- Carries a glass inner door on its hinge pin; two per incubator, 3,000 a year.
- Datum: the pin's axis, door shut. The pin is 4.9 mm thick and held in two ears 50.8 mm apart.
- The pane is 5 mm toughened glass with no holes here. Its outer face lies 2.6 mm in front of the axis, its edge 6 mm to the side.
- The door opens 99°. Behind the pin, on the side away from the pane, are two screw heads, 8 mm wide and centred 9 mm from the axis. Their tops lie 5.8 mm behind it.
- A second door leaves 14 mm free in front of the pane.
- The door weighs 4.8 kg, with its centre 284 mm from the pin and the hinges 300 mm apart: 47 N down, if one leaf takes it all, and 45 N sideways.
- Up to 180 °C, and 70 % ethanol.

With no hole in the glass, the leaf is bonded to the pane's outer face with high-temperature silicone adhesive, 0.2 mm thick. It covers 35 × 50 = 1,750 mm². The load is √(47² + 45²) = 65 N, an average of 0.04 MPa. From 20 to 180 °C, the steel grows 0.06 mm more than the glass over the leaf's 50 mm. Silicone stretches with that, while a stiff epoxy could tear loose or chip the pane. The bond still has to be tested at 180 °C.

The pin lies beside the pane and behind its face, so a flat plate can't reach it. The leaf has a 2 mm plate that thickens to a 6.5 mm block and wraps round the edge, 1.4 mm clear of the glass.

Milled from solid, about two thirds of the metal would become chips. I cast it in stainless 304 by the lost-wax process. Only the 5 mm bore is machined, from both ends, as it is ten diameters long. It leaves 0.1 mm of play on the pin.

The block's outer corner is rounded to 6 mm. Left square, it would reach 6.0 mm behind the axis at 99° and touch the screw heads at 5.8 mm.

The 50 mm height leaves 0.8 mm between the ears.

The part in CadQuery (millimetres):

```python
"""Hinge leaf. The pin's axis is the y axis, which points up in use; z points to the front of the shut door."""

import cadquery as cq

HINGE_PIN = 5
HINGE_SET = 2.6
EAR_R = 4.6
LEAF_L = 41
LEAF_H = 50
LEAF_T = 2
BLOCK_L = 19
BLOCK_T = 6.5


def leaf_casting():  # x = 0 is the pin; a plate on the pane, and a raised block that reaches round the pane's edge
    steps = [(EAR_R, BLOCK_T), (-BLOCK_L, BLOCK_T), (-BLOCK_L, LEAF_T), (-LEAF_L, LEAF_T), (-LEAF_L, 0), (-EAR_R, 0)]
    leaf = (
        cq.Workplane("XZ")
        .moveTo(-EAR_R, 0)
        .threePointArc((0, -EAR_R), (EAR_R, 0))
        .polyline([(x, HINGE_SET + z) for x, z in steps], includeCurrent=True)
        .close()
        .extrude(LEAF_H / 2, both=True)
    )
    leaf = leaf.edges("|Y").edges(">Z").edges(">X").fillet(6)
    inner_corners = cq.selectors.BoxSelector(
        (-BLOCK_L - 1, -1, HINGE_SET - 0.5), (-EAR_R + 0.5, 1, HINGE_SET + BLOCK_T + 1)
    )
    leaf = leaf.edges("|Y").edges(inner_corners).fillet(1)
    return leaf.edges("|Z").edges("<X").fillet(3)


pin_hole = cq.Workplane("XZ").circle(HINGE_PIN / 2).extrude(LEAF_H / 2, both=True)

result = leaf_casting().cut(pin_hole)
```
